The body is frame and handgrip of a hand strapping tensioner that rests on the load. In mm: x toward the nose, z up from the load, y from mid-plane toward the open strap side.

- Windlass (x 0, z 33): 6 mm long bushes, 23 mm with flange face at y −12.6, 28 mm at y 18.
- Gripper shaft (−49.5, 26.5): needle bearing 14 x 10 from y −18.3; flanged bush 14 x 12, seat y 20.5.
- Cutter (41, 19.5): 18 mm bush, seat y −11.3; 20 mm sleeve, M4 lock screw at y 14. The blade's lever rests on the nose wall at x 55; its 5 mm return spring seats at x 27, y 3.2, z 7.5.
- Pawl, 7.6 thick about y −1.8: 6 mm screw at (−28.7, 8.9); its 4 mm spring seats at x −35.7, z 17.9.
- Toothed bar, 16 wide: centre x −44.5, underside z 7, from y 20.3; M3 countersunk screw from below at y 45.
- Lever, 25 wide, reaching 198 back: stop it closed, and forward by its hook at x −20.6.
- 5.3 kN presses the bar at y 32 and lifts the gripper shaft.
- Strap at most 12 above the load.
- Damp, dust; 4,000 a year.

Many bores, two walls and a hollow grip in one piece, 4,000 times a year, point to pressure die casting in aluminium A380, with side slides and 1.5° draft. Seats and the bar's bed are then cut in one set-up, so the three shafts stay parallel. Powder coat keeps off the damp.

The lever and its drives lie in a channel 26.6 mm wide at the floor, open at the top. Low ribs tie the walls together against the gripper's lifting force. Bosses carry the gripper bearings and also stop the closed lever; a separate rib takes the hook.

The ledge is 4.5 mm thick and grows to 10 mm beside the bar and 7 mm beneath it, where the 5.3 kN acts 13.5 mm out from the wall. The bar's bed has 4 mm radii so that it doesn't notch the root. A thicker pad would lift the strap toward its 12 mm limit, so the pad's sole stays solid instead. At the root, 5.3 kN x 13.5 mm = 72 N m make a mean of 105 MPa in the full 41 x 10 mm section. The middle bears more: spread at 45° through the 3.6 mm bar and out to the root, the load reaches 2 x (3.6 + 13.5) = 34 mm of the width, which makes about 125 MPa against the alloy's 160 MPa yield. Five pockets, 3 to 3.5 mm deep, would core out the thick pad, but raise the mean to 120 MPa on top and 145 MPa beneath, and the middle to about 175 MPa, past yield. At the root's fillet and the edge of the bar's bed the stress runs higher than these sums and may still pass yield, so the first castings have to bear 5.3 kN without a lasting bend. One is also sawn through the pad, as 10 mm of solid metal can be porous inside.

CAD program (CadQuery, mm):

```python
"""Body."""

import math
import cadquery as cq


def polar(r, angle, centre=(0, 0)):
    return centre[0] + r * math.cos(math.radians(angle)), centre[1] + r * math.sin(math.radians(angle))


def spot(centre, y=0):
    return centre[0], y, centre[1]


WINDLASS, CUTTER, GRIPPER = (0, 33), (41, 19.5), (-49.5, 26.5)
PAWL_CIRCLE = 37.5
HOLD_ANGLE = 220
HOLD_PIVOT = polar(PAWL_CIRCLE, HOLD_ANGLE, WINDLASS)
DRAFT = 1.5
LEAD_IN = 0.4
GROUND_T = 7.6
HOOK_T = 3.42
BEARING_OD = 14  # outside diameter, once pressed in
GLIDE_WALL = 1.0  # wall and flange thickness
WAVE_HIGH = 0.9  # working height, 1.8 when free: its 40 N brake the lever with 0.15 N m
SIDE = 18.5  # half the width
EDGE_R, GRIP_R, FOOT_R = 1.5, 8, 9
SOLE_DIP = -0.55  # the drafted outline dips under the flat sole
HEEL, FOOT_BACK, FOOT_LEAN, GRIP_Z = (-83.5, 7.5), -214.5, 9.5, 25
BODY_OUTLINE = [(*HEEL, 0), (-66, SOLE_DIP, 0), (55, SOLE_DIP, 14), (60.5, 9, 2.5), (58.7, 11, 0.5), (59, 29.5, 22), (1, 58.7, 42),
                (-208, 38.5, 26), (FOOT_BACK, SOLE_DIP, 0), (-191, SOLE_DIP, 0), (-188.5, GRIP_Z, 10), (-88, GRIP_Z, 9)]
LABEL_L, LABEL_H, LABEL_Z, LABEL_DEEP = 42, 14.5, 10, 0.7
CHANNEL, FLOOR, GRIP_FLOOR, NOSE_WALL, NOSE_TOP, DIE_TOP = 13.3, 3, 28, 55, 22, 70
CHANNEL_OUTLINE = [(-225, GRIP_FLOOR, 0), (-84.5, GRIP_FLOOR, 13), (-80, 10.5, 5), (-65, FLOOR, 6), (NOSE_WALL, FLOOR, 9),
                   (NOSE_WALL + 0.5, NOSE_TOP, 0), (70, NOSE_TOP, 0), (70, DIE_TOP, 0), (-225, DIE_TOP, 0)]
SOLE_CORES = [(-201.5, 0, 13, 28, 24), (GRIPPER[0], -13.2, 16, 5, 15)]  # x, y, length, width, top; none in the ledge's pad, whose root needs its full section
LEDGE_END, LEDGE_T, PAD_T, PAD_X, LEDGE_R = 49, 4.5, 10, (-63, -22), 2.5
PLUG_AT = (-44.5, 45)
PLUG_SEAT = 7
PLUG_W = 16
PLUG_R = 4
PLUG_Y = (20.3, LEDGE_END - 0.5)
M3_HEAD = 6.72
M3_CLEAR = 3.4
M3_SUNK = 0.2
HOOK_STOP, TIE_TOP = (-20.6, 19.5), 13
BOSS_R, BOSS_IN, BOSS_OUT, BOSS_FACE = 10, (-8.5, 11.5), 21, 20.5  # bearing bosses of the gripper shaft
BEARING_SEAT = BEARING_OD - 0.03  # R6, for an HK1010 cup and a wrapped bush in light alloy
WINDLASS_PADS, CUTTER_PAD = (12.4, 12), 10.2  # inner faces at the windlass and the cutter
LEG = 11.7
HUB_R = 20
TAIL_D = 20
JOURNAL_D = 25
BUSH_WALL, BUSH_L, FLANGE_OUT, FLANGE_T = 1.5, 6, 2, 1.2
SMALL_BUSH_YS, LARGE_BUSH_YS = (-LEG - WAVE_HIGH, BUSH_L - LEG), (18, 11.95)  # faces of the flanges, in body and lever
WHEEL_Y, HOOK_Y = -5.6, 2.1  # near faces
PAWL_Y = WHEEL_Y + GROUND_T / 2
EYE_R = 4.5
PAWL_ARM = 9
PAWL_WALL = -5.5
SEAT_DEEP = 1.5
HOOK_REACH = 27.2
TIP_R = 3
SCREW_D = 6
SCREW_L = 24.5
SCREW_SHANK = 19.2
HOLD_SCREW_Y = -16.2
SCREW_RIB = 6.2
SLEEVE_D = 20
LOCK_Y = 14
LOCK_DEEP = 14
LOCK_MOUTH = (CUTTER[0] + 18, LOCK_Y, CUTTER[1])
DISC_D = 18
DISC_COLLAR, DISC_SEAT = 19.5, -11.3
M4 = 4
BLADE_LEVER_Y = -0.6
RETURN_Z = -10.5
RETURN_END = 4.5
RETURN_SPRING = (0.6, 5, 18.5)
PAWL_SEAT, RETURN_SEAT, POINT = 4.5, 5.5, 0.3  # POINT: length of a drill point, in diameters
RETURN_RISE = 4.5
RETURN_NEST = polar(-RETURN_SPRING[2], RETURN_RISE, (RETURN_END, RETURN_Z))


def corners(rows):
    """Each corner of an outline with the directions to it and from it, and its radius."""
    points = [cq.Vector(x, z) for x, z, _ in rows]
    for i, point in enumerate(points):
        yield point, (point - points[i - 1]).normalized(), (points[(i + 1) % len(points)] - point).normalized(), rows[i][2]


def rounded(rows, y=0):
    """A closed outline at y through rows of (x, z, corner radius)."""
    path = cq.Workplane("XZ", origin=(0, y, 0))
    for i, (point, to, on, r) in enumerate(corners(rows)):
        half = to.getAngle(on) / 2
        start, end = point - to * (r * math.tan(half)), point + on * (r * math.tan(half))
        path = path.lineTo(start.x, start.y) if i else path.moveTo(start.x, start.y)
        if r:
            middle = point + (on - to).normalized() * (r / math.cos(half) - r)
            path = path.threePointArc((middle.x, middle.y), (end.x, end.y))
    return path.close()


def inset(rows, d):
    """The rows of an anticlockwise outline, drawn in by d."""
    drawn = []
    for point, to, on, r in corners(rows):
        k = d / (1 + to.dot(on))
        drawn.append((point.x - k * (to.y + on.y), point.y + k * (to.x + on.x), r - math.copysign(d, to.cross(on).z) if r else 0))
    return drawn


def drafted(rows, start, end, taper=DRAFT):
    """A prism on an outline at y = start, which narrows toward y = end."""
    narrow = inset(rows, abs(end - start) * math.tan(math.radians(taper)))
    return cq.Workplane(obj=cq.Solid.makeLoft([rounded(rows, start).val(), rounded(narrow, end).val()], True))


def shaft(rows):
    """A solid of revolution about y, from rows of (diameter, y)."""
    points = [(0, rows[0][1]), *[(d / 2, y) for d, y in rows], (0, rows[-1][1])]
    return cq.Workplane("XY").polyline(points).close().revolve(360, (0, 0, 0), (0, 1, 0))


def drilled(d, depth, at, along):
    """The room that a twist drill leaves."""
    room = (cq.Workplane("XZ").polyline([(0, -1), (d / 2, -1), (d / 2, depth), (0, depth + POINT * d)]).close()
            .revolve(360, (0, 0, 0), (0, 1, 0)))
    return cq.Workplane(obj=room.val().moved(cq.Plane(origin=at, normal=along).location))


def bore(d, centre, start, end):
    return shaft([(d, start), (d, end)]).translate(spot(centre))


def bush_seat(d, centre, start, face, wide, lead):
    """A bore with a lead-in, under a spot face that looks toward +y."""
    return shaft([(d, start), (d, face - lead), (d + 2 * lead, face), (wide, face), (wide, face + 3)]).translate(spot(centre))


def seat_row(inside, centre, start, y):
    """The seat of a windlass bush whose flange ends at y."""
    return inside + 2 * BUSH_WALL, centre, start, y - FLANGE_T, inside + 2 * (BUSH_WALL + FLANGE_OUT) + 0.5, LEAD_IN


def screw_hole(centre, y):
    """The hole for a pivot screw whose slotted end lies at y: its shoulder seats in the drill's point."""
    return drilled(SCREW_D, SIDE + y + SCREW_SHANK, spot(centre, -SIDE), (0, 1, 0)).union(bore(M4, centre, 0, y + SCREW_L + 1))


def rib(x0, x1, y0, y1, top, r=1.5, base=FLOOR - 1, taper=DRAFT):
    """A drafted block in the body's channel, rounded over its top."""
    length, width, height = abs(x1 - x0), abs(y1 - y0), top - base
    lean = height * math.tan(math.radians(taper))
    return (cq.Workplane("XY", origin=((x0 + x1) / 2, (y0 + y1) / 2, base))
            .rect(length, width)
            .workplane(offset=height).rect(length - 2 * lean, width - 2 * lean)
            .loft(ruled=True)
            .faces(">Z").edges("|Y").fillet(r))


def run(part, *points):
    """The edges of a flank that lie on the smooth runs through these points."""
    edges = part.faces(">Y").edges().vals()
    return part.newObject([min(edges, key=lambda edge: edge.distance(cq.Vertex.makeVertex(x, SIDE, z))) for x, z in points])


def rim_round():
    """What rounds the inner edge of a wall where the palm lies on it."""
    (x1, z1, _), (x0, z0, _) = BODY_OUTLINE[6:8]
    slope, rise = math.tan(math.radians(DRAFT)), (z1 - z0) / (x1 - x0)
    y = CHANNEL + (z0 - FLOOR + 1) * slope
    r, top = EDGE_R + 0.1, DIE_TOP - z0 + 5
    cove = (cq.Workplane("YZ", origin=(x0, y + EDGE_R, z0 - y * slope - EDGE_R))
            .moveTo(-r, 0).threePointArc((-r * math.sqrt(0.5), r * math.sqrt(0.5)), (0, r))
            .lineTo(0, top).lineTo(-2 * EDGE_R, top).lineTo(-2 * EDGE_R, 0).close())
    along = cq.Vector(1, rise * slope, rise) * (-HUB_R - 1 - x0)
    return cq.Workplane(obj=cq.Solid.extrudeLinear(cq.Face.makeFromWires(cove.val()), along))


def body_channel():
    """The room between the walls, as the top core forms it."""
    (gx, gz), (hx, hz), (cx, cz) = GRIPPER, HOLD_PIVOT, CUTTER
    slope = math.tan(math.radians(DRAFT))
    lean, seat, gap = (gz - FLOOR + 1) * slope, cx + RETURN_END - RETURN_SPRING[2], GROUND_T / 2 + 0.25
    ribs = [rib(gx - BOSS_R - lean, gx + BOSS_R + lean, y, wall, gz + BOSS_R)  # bearing bosses, which also stop the lever
            for y, wall in ((BOSS_IN[0] + lean, -SIDE), (BOSS_IN[1] - lean, SIDE))]
    for side, pad in zip((-1, 1), WINDLASS_PADS):
        ribs += [rib(-HUB_R, HUB_R, side * pad, side * (SIDE + 2), DIE_TOP + 5),
                 rib(seat - 1, cx + 35, side * CUTTER_PAD, side * SIDE, cz + 13.5, 12)]
    ribs += [rib(gx + 1, gx + 5.5, -SIDE, SIDE, TIE_TOP), rib(hx - 7.5, hx - 3, PAWL_Y + gap + 1.5, SIDE, HOOK_STOP[1] - 1),  # tie the walls against the gripper's wedge force
             rib(hx - 5.5, hx + EYE_R, -SIDE, PAWL_Y - gap, hz + EYE_R, 4),  # boss for the pawl's screw
             rib(hx - 10.5, HOOK_STOP[0], PAWL_Y + gap, PAWL_Y + gap + SCREW_RIB, HOOK_STOP[1])]  # takes the screw's thread, and stops the nose hook flat
    ribs += [rib(hx - 9.5, hx - EYE_R - 0.5, PAWL_Y - gap - 1, PAWL_Y + gap + 1, hz + 13), rib(seat - 3.5, seat + 2, -SIDE, SIDE, cz + RETURN_Z + 2.5)]  # behind the springs

    low, high, wide = FLOOR - 1, FLOOR - 1 + DIE_TOP, CHANNEL + DIE_TOP * slope
    walls = cq.Workplane("YZ").polyline([(-CHANNEL, low), (CHANNEL, low), (wide, high), (-wide, high)]).close().extrude(250, both=True)
    room = rounded(CHANNEL_OUTLINE).extrude(SIDE, both=True).intersect(walls)
    room = room.edges(cq.selectors.BoxSelector((-170, -SIDE, GRIP_FLOOR - 1), (-150, SIDE, GRIP_FLOOR + 1))).fillet(GRIP_R / 2)
    room = room.union(bore(2 * (HOOK_REACH + TIP_R + 0.7), WINDLASS, HOOK_Y - 1, HOOK_Y + HOOK_T + 1))  # the hook swings through this trough
    for block in ribs:
        room = room.cut(block)
    room = room.union(rim_round()).union(rim_round().mirror("XZ"))
    for x, y, z, d in ((hx + PAWL_WALL - SEAT_DEEP, PAWL_Y, hz + PAWL_ARM, PAWL_SEAT), (seat, BLADE_LEVER_Y + GROUND_T / 2, cz + RETURN_NEST[1], RETURN_SEAT)):
        room = room.union(rib(x, x + 4, y - d / 2, y + d / 2, z + 8, base=z - d / 2, taper=-DRAFT))  # nest for a spring's end
    return room


def sole_hollows():
    """Pockets that core out the foot and the near bearing boss from below."""
    return [cq.Workplane("XY", origin=(x, y, 0))
            .placeSketch(cq.Sketch().rect(length, width).vertices().fillet(0.4 * min(length, width)))
            .extrude(top, taper=2 * DRAFT)
            .faces(">Z").edges().fillet(1)
            for x, y, length, width, top in SOLE_CORES]


def body_ledge():
    """The ledge under the strap, thicker under the gripper, with the strip of wall that its root blends into."""
    root = [(PAD_X[0], -3, 0), (CUTTER[0] + 5, -3, 0), (CUTTER[0] + 4, LEDGE_T, 2), (PAD_X[1] + 16, LEDGE_T, 6), (PAD_X[1], PAD_T, 6), (PAD_X[0], PAD_T, 4)]
    strip = rounded(root, SIDE).offset2D(LEDGE_R + 0.2).extrude(2 * EDGE_R)
    ledge = drafted(root, SIDE, LEDGE_END).union(strip)
    wall = ledge.faces("|Y").faces(">Y[-2]").val()
    return ledge.newObject(wall.innerWires()[0].Edges()).fillet(LEDGE_R)


def body_casting():
    """The body before it is bored."""
    half = drafted(BODY_OUTLINE, 0, SIDE)
    half = run(half, (-150, GRIP_Z)).fillet(GRIP_R)
    half = run(half, (-100, 50), (0, 0), (HEEL[0] + 12, 3)).fillet(EDGE_R)

    lean = math.radians(FOOT_LEAN)
    back = cq.Plane(origin=(FOOT_BACK + FOOT_R, SIDE - FOOT_R + 0.5, 0), xDir=(math.cos(lean), 0, -math.sin(lean)), normal=(math.sin(lean), 0, math.cos(lean)))
    corner = (cq.Workplane(back).moveTo(-FOOT_R, FOOT_R).rect(2 * FOOT_R, 2 * FOOT_R).extrude(50, both=True)
              .cut(cq.Workplane(back).circle(FOOT_R + 0.1).extrude(50, both=True)))
    half = half.cut(corner)  # rounds the back of the foot

    boss = cq.Workplane("ZX", origin=spot(GRIPPER, SIDE)).circle(BOSS_R + 1).extrude(BOSS_OUT - SIDE, taper=10)
    body = half.union(half.mirror("XZ")).union(body_ledge()).union(boss)
    body = body.intersect(cq.Workplane("XY").box(600, 200, 200, centered=(True, True, False)))
    body = body.cut(body_channel())
    for hollow in sole_hollows():
        body = body.cut(hollow)

    x, low, high = LABEL_L / 2, LABEL_Z - LABEL_H / 2, LABEL_Z + LABEL_H / 2
    label = [(-x, low, 1.5), (x, low, 1.5), (x, high, 1.5), (-x, high, 1.5)]
    return body.cut(drafted(label, -SIDE, LABEL_DEEP - SIDE, 15))


BODY_BORES = [seat_row(TAIL_D, WINDLASS, -SIDE, SMALL_BUSH_YS[0]), seat_row(JOURNAL_D, WINDLASS, WINDLASS_PADS[1] - 1, LARGE_BUSH_YS[0]),
              (BEARING_SEAT, GRIPPER, -SIDE, BOSS_FACE, 2 * BOSS_R + 3, GLIDE_WALL), (DISC_D, CUTTER, -SIDE, DISC_SEAT, DISC_COLLAR + 0.3, LEAD_IN),
              (SLEEVE_D, CUTTER, CUTTER_PAD - 1, SIDE, SLEEVE_D + 1, LEAD_IN)]


def plug_bed():
    """The trough of the base plug; it is rounded all over, so that it doesn't notch the ledge's root."""
    return (cq.Workplane("XY", origin=(PLUG_AT[0], PLUG_Y[0], PLUG_SEAT))
            .box(PLUG_W, LEDGE_END, 1.5 * PLUG_R, centered=(True, False, False))
            .edges("not >Z").fillet(PLUG_R))


body = body_casting()
for row in BODY_BORES:
    body = body.cut(bush_seat(*row))
body = body.cut(plug_bed())
body = (body.copyWorkplane(cq.Workplane(cq.Plane(origin=(*PLUG_AT, 0), xDir=(1, 0, 0), normal=(0, 0, -1))))
        .pushPoints([(0, 0)]).cskHole(M3_CLEAR, M3_HEAD + 2 * M3_SUNK, 90, PAD_T))
body = body.cut(screw_hole(HOLD_PIVOT, HOLD_SCREW_Y))
body = body.cut(drilled(M4, LOCK_DEEP, LOCK_MOUTH, (-1, 0, 0)))  # for the set screw

result = body
```
